- Sits at the centre of a peeler's turntable and spins the knife's pinion, which circles round it.
- Datum: the top of a fixed bronze flange, 18 mm across, on the gear's axis. The gear's underside bears on it.
- Pressed on a shaft end with a 7 mm seat, 5.5 mm long, whose knurl bites into the bore and carries the torque.
- Pinion: 9 teeth, module 2, profile shift +0.3, 4 mm wide, from 1.7 to 5.7 mm above the datum. Its axis is 32 mm away when upright.
- The pinion's axis rocks from -3° to 44° about a line 24 mm out and 2.5 mm up. The teeth must stay engaged.
- The foot of the rocking arm hangs over the gear's edge from 23 mm out, 6.4 mm up.
- The knife needs at least two turns per turn of this gear.
- Torque 0.39 N m. Juice splashes it. Yearly number: 4,000.

The pinion fixes the module at 2, and the 32 mm spacing fixes the rest. With 23 teeth the pitch circles alone would fill 32 mm, and the pinion's profile shift would jam the mesh. With 22 teeth there is about half a millimetre of side play, which the rocking pinion can use. The ratio is 22/9 = 2.4. The tips reach 24 mm, right at the rocking line, so the mesh hardly moves as the arm tilts.

The tooth load is only 0.39 / 0.022 = 18 N, so cast iron with a 4 mm face is ample. The blank is turned and hobbed, then tinned against juice.

A hub 16 mm across and 1.5 mm high lifts the teeth off the flange to the pinion's height. The top is turned to a shallow cone that leaves the tooth tips 2.8 mm high, for about 2 mm of room under the arm's foot.

The part in FreeCAD (millimetres):

```python
"""Centre gear. z = 0 is the underside of the teeth, 1.5 mm above the flange; the hub reaches down to it."""

import FreeCAD as App
import Part
from FreeCAD import Vector
from math import acos, cos, pi, radians, sin, tan

PRESSURE_ANGLE = 20
MODULE, TEETH, FACE, BORE = 2, 22, 4, 7
BACKLASH = 0.2
CENTRE_BOSS = (16, 1.5)
CENTRE_BEVEL = (5, 1.2)


def polar(r, angle):
    return Vector(r * cos(angle), r * sin(angle), 0)


def gear_outline():
    """Involute teeth, the first on +x."""
    pitch_r, pressure = MODULE * TEETH / 2, radians(PRESSURE_ANGLE)
    base_r, root_r = pitch_r * cos(pressure), tip_r - 2.25 * MODULE
    thick = MODULE * pi / 2 - BACKLASH
    foot_r = max(base_r, root_r + 0.3)
    mid_r = (2 * foot_r + tip_r) / 3

    def flank(r, middle, side):
        roll = acos(min(base_r / r, 1))
        half = thick / 2 / pitch_r + tan(pressure) - pressure - tan(roll) + roll
        return polar(r, middle + side * half)

    edges = []
    for i in range(TEETH):
        a = 2 * pi * i / TEETH
        edges += [
            Part.LineSegment(polar(root_r, a - pi / TEETH), flank(root_r, a, -1)).toShape(),
            Part.LineSegment(flank(root_r, a, -1), flank(foot_r, a, -1)).toShape(),
            Part.Arc(flank(foot_r, a, -1), flank(mid_r, a, -1), flank(tip_r, a, -1)).toShape(),
            Part.LineSegment(flank(tip_r, a, -1), flank(tip_r, a, 1)).toShape(),
            Part.Arc(flank(tip_r, a, 1), flank(mid_r, a, 1), flank(foot_r, a, 1)).toShape(),
            Part.LineSegment(flank(foot_r, a, 1), flank(root_r, a, 1)).toShape(),
            Part.LineSegment(flank(root_r, a, 1), polar(root_r, a + pi / TEETH)).toShape(),
        ]
    return Part.Wire(edges)


boss = CENTRE_BOSS
bevel = CENTRE_BEVEL
tip_r = MODULE * (TEETH / 2 + 1)

bevelled_blank = Part.Face(Part.makePolygon([
    Vector(0, 0, 0),
    Vector(tip_r + bevel[0], 0, 0),
    Vector(tip_r + bevel[0], 0, FACE - 2 * bevel[1]),
    Vector(tip_r - bevel[0], 0, FACE),
    Vector(0, 0, FACE),
    Vector(0, 0, 0),
])).revolve(Vector(0, 0, 0), Vector(0, 0, 1), 360)

result = Part.Face(gear_outline()).extrude(Vector(0, 0, FACE))
result = result.common(bevelled_blank)
result = result.fuse(Part.makeCylinder(boss[0] / 2, boss[1], Vector(0, 0, -boss[1])))
result = result.cut(Part.makeCylinder(BORE / 2, FACE + boss[1], Vector(0, 0, -boss[1])))
result = result.removeSplitter()

Part.show(result)
```
